A servo motor's ratings must stay readable for its whole life, in coolant spray and under wiping.

The plate goes on one finned side of the housing. From the middle of its place:
- two flat rails run along the motor, their flats from 34.5 to 47.7 mm to each side and their outer edges at 48.5 mm, with fins level with them in between;
- four 2.2 mm holes in the rails, at ±29.5 mm along the motor and ±44 mm across;
- hammer-in drive screws with a 2.5 mm neck, a 4.2 mm head and 4 mm under the head. They need at least 3 mm in the rail.

It must lie flat without glue, have no sharp corners, and give as much room for text as the rails allow. 2,000 a year.

The drive screws set the thickness: with 4 mm under the head and 3 mm wanted in the rail, the sheet may be 1 mm at most. At 0.61 mm it leaves 3.4 mm, and it still lies flat across the fins.

The plate is 96 mm across, which nearly fills the rails, and 68 mm along the motor. That leaves at least 2.6 mm of metal outside each hole. The holes are 2.8 mm, so the 2.5 mm necks pass with some play and the 4.2 mm heads still cover the edges. Corners are rounded to 3 mm.

Aluminium 5052 stands up to coolant. Whether the lettering stands up to wiping has to be tested. Laser cutting needs no tool, which suits a flat part at 2,000 a year.

The model, in CadQuery:

```python
"""Rating plate."""

import cadquery as cq

PLATE_LENGTH = 68
PLATE_HEIGHT = 96
PLATE_THICKNESS = 0.61
PLATE_CORNER_R, PLATE_HOLE = 3, 2.8
PLATE_HOLES = [(sx * 29.5, sy * 44) for sx in (1, -1) for sy in (1, -1)]

plate = (
    cq.Workplane("XY")
    .box(PLATE_LENGTH, PLATE_HEIGHT, PLATE_THICKNESS, centered=(True, True, False))
    .edges("|Z")
    .fillet(PLATE_CORNER_R)
    .faces(">Z")
    .workplane(origin=(0, 0, PLATE_THICKNESS))
    .pushPoints(PLATE_HOLES)
    .hole(PLATE_HOLE)
)

result = plate
```
